A servo motor drives a robot's shoulder by toothed belt. This part holds the motor on the cast shoulder wall and lets the belt be tensioned. Origin on the motor shaft at nominal tension; x forward, z up.

- Motor: 60 mm square, 2.5 kg, with a 50 mm pilot and four holes for M4 on a 70 mm circle at 45°. It hangs behind the part, through a window about 64 × 66 mm in the wall.
- The driven shaft lies 169.7 mm away, 67° above +x. The motor must move 2.5 mm towards it and 1.5 mm away.
- The wall has M4 threads at (46, 20), (46, −20) and (−37.5, 14).
- A cover screw enters the wall at (−39.7, −18.8); keep its surroundings free.
- Room for a recess in the wall: x −49 to 65, z −33 to 34, 8 mm deep.
- Belt pull 253 N at peak, plus preload.
- The motor's heat must pass into the wall.
- 250 a year.

Sliding the motor 4 mm in all calls for three slots, each 4 mm between end centres and 4.7 mm wide, along the line to the driven shaft. They are set 0.5 mm off the nominal thread positions, which gives 2.5 mm one way and 1.5 mm the other.

Three M4 screws at a cautious 3 kN each hold 3 × 3,000 × 0.15 = 1,350 N by friction, well above the 253 N drive pull.

The window takes away most of the wall behind the plate. The plate therefore reaches out to x = 62 on one side and carries a tab on the other, and together they lie on about 22 cm² of casting. Below the tab a notch leaves the cover screw alone.

The plate is 6 mm thick, so the motor's M4 screws get 6 mm of thread. It is laser cut from 6061 and tapped in a jig. It stays bare, since a coating would hinder the heat.

The part in CadQuery (millimetres):

```python
"""Motor plate of J2, the shoulder, drawn lying flat: x is forward, y is up (the brief's z), and z runs from the wall outward, away from the motor."""

import math
import cadquery as cq

CLEAR = {4: 4.5}  # ISO 273
CORNERS = (45, 135, 225, 315)

# Motor
pilot, pcd, motor_screw = 50, 70, 4

# Belt
angle = 247
slack, take_up = 2.5, 1.5
travel, middle = slack + take_up, (slack - take_up) / 2

# Plate
thickness, screw = 6, 4
slots = [(46, 20), (46, -20), (-37.5, 14)]
corners = [(-30, -30), (62, -30), (62, 31), (-46, 31), (-46, -1), (-30, -1)]


def polar(radius, angle, centre=(0, 0)):
    return (centre[0] + radius * math.cos(math.radians(angle)), centre[1] + radius * math.sin(math.radians(angle)))


def ring(pcd, angles):
    return [polar(pcd / 2, a) for a in angles]


slot_width = CLEAR[screw] + 0.2

result = (
    cq.Workplane("XY")
    .polyline(corners)
    .close()
    .extrude(thickness)
    .edges("|Z")
    .fillet(4)
    .faces(">Z")
    .workplane(origin=(0, 0, 0))
    .hole(pilot + 0.2)
    # motor screws
    .pushPoints(ring(pcd, CORNERS))
    .hole(motor_screw)
    .pushPoints([polar(middle, angle, spot) for spot in slots])
    .slot2D(travel + slot_width, slot_width, angle)
    .cutThruAll()
)
```
